- Insert of a 24 V cable plug: holds three contacts and a small circuit board inside the housing.
- Datum: the housing's mouth, with the M3 plug screw in its centre.
- Blades, 6.3 x 0.8 mm, enter 9 mm from the screw on three sides and reach 9.85 mm deep.
- Each fork contact is 3.1 mm wide, 0.6 mm thick and 10.5 mm long below the board, to which it is soldered.
- Board: 23.2 mm square, 1 mm thick, with 2 mm holes 5.4 mm either side of the screw.
- Housing: 24.5 mm square inside; seats 0.5 mm deep, 1.75 to 3.75 mm up two opposite walls. The insert must come out again for wiring.
- The cable enters on the fourth side.
- The screw's load, up to 400 N, passes from the housing's 7 mm post, which ends 13 mm up, through the middle of the board to the gasket, which reaches 0.35 mm into the mouth.
- 4,000 yearly.

Live contacts, snap hooks and a board seat in one piece mean an injection moulding, in flame-retardant PA6 with 30 % glass.

It is a tray, 24.2 mm square, with a floor and walls of 1.2 mm. Three ribs run from the centre post to the walls, and each has a pocket that keeps its contact upright. Funnels in the floor, 0.7 mm wider all round than the slots, guide the blades in.

The 7 mm post carries the screw's load to the floor: 400 N over 28 mm² is 14 MPa. Two 1.8 mm pegs pass through the board and are heat staked to 3 mm heads.

Barbs on two sides stand 0.4 mm beyond the housing's inner wall. A shallow slope of about 20° lets them snap in, and a 40° back lets them out again when a screwdriver prises at the slot in the floor. The wall on the fourth side is 2 mm lower over a width of 10 mm, for the cable.

CAD program (FreeCAD, mm):

```python
"""Contact carrier. A tray with a chamber for each contact, funnels for the blades, a gap for the cable and a slot to prise it out by."""

import math

import FreeCAD as App
import Part
from FreeCAD import Vector

MOULD_DRAFT = 0.6
BLADE_R = 9
POLES = (90, 270, 180)
Z_AXIS = Vector(0, 0, 1)
POLE_PLACES = [
    App.Placement(Vector(), App.Rotation(Z_AXIS, angle)) * App.Placement(Vector(BLADE_R, 0, 0), App.Rotation())
    for angle in POLES
]
HOUSING_W = 27.3
HOUSING_WALL = 1.4
POST_D = 7
SCREW_HOLE_D = 3.4
CARRIER_Z = 0.3
CARRIER_W, CARRIER_TOP, CARRIER_WALL, CARRIER_SLOT, FUNNEL = 24.2, 12, 1.2, (7, 1.4), 0.7
BARB_W, BARB_GRIP, BARB_Z, PRY_SLOT = 6, 0.4, (1.5, 2.25, 2.6, 4.3), (1.4, 4)  # the carrier snaps in, and takes about 50 N to prise out
ROOM_W = HOUSING_W - 2 * HOUSING_WALL
CHAMBER_W, FORK_ROOM, CABLE_WAY = 3.2, (3.6, 1.2), (5.5, 10, 10)  # the cable's way: from x, wide, above z
PEGS, PEG_D, PEG_HEAD = [(0, 5.4), (0, -5.4)], 1.8, (3, 0.8)  # staked over the board
BOARD_T = 1
FORK_Z = CARRIER_Z + CARRIER_WALL


def rod(d, start, end):
    """A cylinder along z."""
    return Part.makeCylinder(d / 2, end - start, Vector(0, 0, start))


def taper(d, start, end, draft=MOULD_DRAFT):
    """A moulded round along z, d across at start and narrowing by the draft."""
    height = abs(end - start)
    return Part.makeCone(d / 2, d / 2 - height * math.tan(math.radians(draft)), height,
                         Vector(0, 0, start), Vector(0, 0, end - start))


def outline(length, width, z, r=0):
    """A rectangle about the z axis, with its corners rounded to r."""
    x, y = length / 2, width / 2
    if not r:
        return Part.makePolygon([Vector(x, -y, z), Vector(x, y, z), Vector(-x, y, z), Vector(-x, -y, z), Vector(x, -y, z)])
    a, b = x - r, y - r
    m = r * math.sqrt(0.5)
    corners = [
        [(x, b), (a + m, b + m), (a, y)],
        [(-a, y), (-a - m, b + m), (-x, b)],
        [(-x, -b), (-a - m, -b - m), (-a, -y)],
        [(a, -y), (a + m, -b - m), (x, -b)],
    ]
    corners = [[Vector(px, py, z) for px, py in corner] for corner in corners]
    edges = []
    for i, corner in enumerate(corners):
        edges.append(Part.LineSegment(corners[i - 1][2], corner[0]).toShape())
        edges.append(Part.Arc(*corner).toShape())
    return Part.Wire(edges)


def block(length, width, start, end, draft, r=0):
    """A block along z, length by width at start and narrowing by the draft."""
    inset = abs(end - start) * math.tan(math.radians(draft))
    far = outline(length - 2 * inset, width - 2 * inset, end, r - inset if r else 0)
    return Part.makeLoft([outline(length, width, start, r), far], True, True)


def at_poles(shape):
    """A copy of the shape at each pole."""
    return [shape.transformed(place.toMatrix()) for place in POLE_PLACES]


staked = True

inside = CARRIER_W - 2 * CARRIER_WALL
part = block(CARRIER_W, CARRIER_W, CARRIER_Z, CARRIER_TOP, MOULD_DRAFT, 1.5)

# the hollow leaves a rib at each pole and the post
hollow = block(inside, inside, CARRIER_TOP, FORK_Z, MOULD_DRAFT, 0.8)
rib = block(CARRIER_W, CHAMBER_W, CARRIER_TOP, FORK_Z, -MOULD_DRAFT).translated(Vector(CARRIER_W / 2, 0, 0))
for angle in POLES:
    hollow = hollow.cut(rib.rotated(Vector(), Z_AXIS, angle))
hollow = hollow.cut(taper(POST_D, CARRIER_TOP, FORK_Z, -MOULD_DRAFT))
part = part.cut(hollow)

slot_w, slot_l = CARRIER_SLOT[::-1]
for room in (FORK_ROOM, (slot_w, slot_l)):
    for tool in at_poles(block(*room, FORK_Z, FORK_Z + CARRIER_TOP, -MOULD_DRAFT)):
        part = part.cut(tool)
for tool in at_poles(Part.makeBox(slot_w, slot_l, FORK_Z, Vector(-slot_w / 2, -slot_l / 2, 0))):
    part = part.cut(tool)
for tool in at_poles(block(slot_w + 2 * FUNNEL, slot_l + 2 * FUNNEL, CARRIER_Z, CARRIER_Z + FUNNEL, 45)):
    part = part.cut(tool)
part = part.cut(taper(SCREW_HOLE_D + 0.2, CARRIER_TOP, 0))

# barbs with a 20 degree lead-in and a 40 degree back
root, tip = CARRIER_W / 2 - 0.1, ROOM_W / 2 + BARB_GRIP
points = [Vector(-BARB_W / 2, y, z) for y, z in zip((root, tip, tip, root), BARB_Z)]
barb = Part.Face(Part.makePolygon(points + points[:1])).extrude(Vector(BARB_W, 0, 0))
part = part.fuse(barb).fuse(barb.mirror(Vector(), Vector(0, 1, 0)))

part = part.cut(Part.makeBox(4 * CARRIER_WALL, CABLE_WAY[1], CARRIER_TOP,
                             Vector(CARRIER_W / 2 - 2 * CARRIER_WALL, -CABLE_WAY[1] / 2, CABLE_WAY[2])))
part = part.cut(Part.makeBox(*PRY_SLOT, FORK_Z,
                             Vector(inside / 2 - 1.5 * PRY_SLOT[0], -PRY_SLOT[1] / 2, 0)))

head = PEG_HEAD[0] if staked else PEG_D
peg = rod(PEG_D, 0, BOARD_T).fuse(rod(head, BOARD_T, BOARD_T + PEG_HEAD[1] * (PEG_HEAD[0] / head) ** 2))
for x, y in PEGS:
    part = part.fuse(peg.translated(Vector(x, y, CARRIER_TOP)))

result = part.removeSplitter()
Part.show(result)
```
